The top of an outrunner motor on a crop-spraying drone needs a cap that joins its magnet ring to the propeller hub and lets cooling air out. With the hub's seat as zero and heights measured down, the magnet ring is 146 mm outside and 140 mm inside, and its top edge lies at 16. The magnets line its inside from 23 down. A shaft with a 19.05 mm neck passes through the middle, and its head bears on the seat. The hub's foot is 64 mm across and takes four M5 screws at (±10, ±24) mm from the axis. Inside, the windings reach up to 18 within a radius of 62 mm, and the iron core to 23 within 66 mm. It passes 36 N m and 550 N of lift at 2,600 rpm, in spray, and 1,600 are made a year.

Everything here must run true about one axis, so the cap is turned from 6061-T6; only the air slots and screw holes are milled. Steel would add weight at the largest radius for no use, since the ring already carries the magnets' flux.

The middle is 9 mm thick, which gives the M5 threads their depth and the shaft's neck its press length. At a radius of 26 mm, 36 N m loads each screw with about 350 N. The web thins toward the rim, where there is less to carry.

A spigot of 139.94 mm enters the magnet ring by 5 mm and centres it for bonding. Eighteen slots, 15 mm wide, cut the rim. Above the ring they leave openings 4.5 mm high, about 1,200 mm² in all, through which the turning cap throws air and water out. The underside stays 7 mm above the windings. Anodising protects it from spray.

The part in CadQuery (millimetres):

```python
"""Bell cap. Z points up; the hub's seat, from which the brief measures down, lies at Z = 96."""

import cadquery as cq

LEAD_IN = 0.5
BELL_D = 146
YOKE_BORE = 140
YOKE_TO = 80
SHAFT_NECK_D = 19
BELL_TOP, BELL_UNDER, VENTS, VENT_W, VENT_TOP = 96, 87, 18, 15, 84.5
HUB_DISC = (64, 7)
HUB_SCREWS = [(a * 10, b * 24) for a in (1, -1) for b in (1, -1)]


def level(z):
    return cq.Workplane("XY", origin=(0, 0, z))


def spin(profile):
    """Revolves (radius, height) points about Z."""
    return cq.Workplane("XZ").polyline(profile).close().revolve(360, (0, 0, 0), (0, 1, 0))


def bell_profile():
    r, spigot, bore = BELL_D / 2, YOKE_BORE / 2 - 0.03, SHAFT_NECK_D / 2
    return [(bore, BELL_UNDER), (34, BELL_UNDER), (spigot - 3.5, VENT_TOP + 0.5), (spigot - 3.5, YOKE_TO - 5), (spigot - LEAD_IN, YOKE_TO - 5), (spigot, YOKE_TO - 5 + LEAD_IN), (spigot, YOKE_TO),
            (r, YOKE_TO), (r, BELL_UNDER), (r - 1.5, BELL_UNDER + 1.5), (36, BELL_TOP - 2), (HUB_DISC[0] / 2 + 1, BELL_TOP), (bore + LEAD_IN, BELL_TOP), (bore, BELL_TOP - LEAD_IN)]


vents = level(VENT_TOP).polarArray(YOKE_BORE / 2, 0, 360, VENTS).rect(14, VENT_W).extrude(-12)
screws = level(BELL_TOP).pushPoints(HUB_SCREWS).circle(5 / 2).extrude(BELL_UNDER - BELL_TOP)

cap = spin(bell_profile()).cut(vents).cut(screws)

result = cap
```
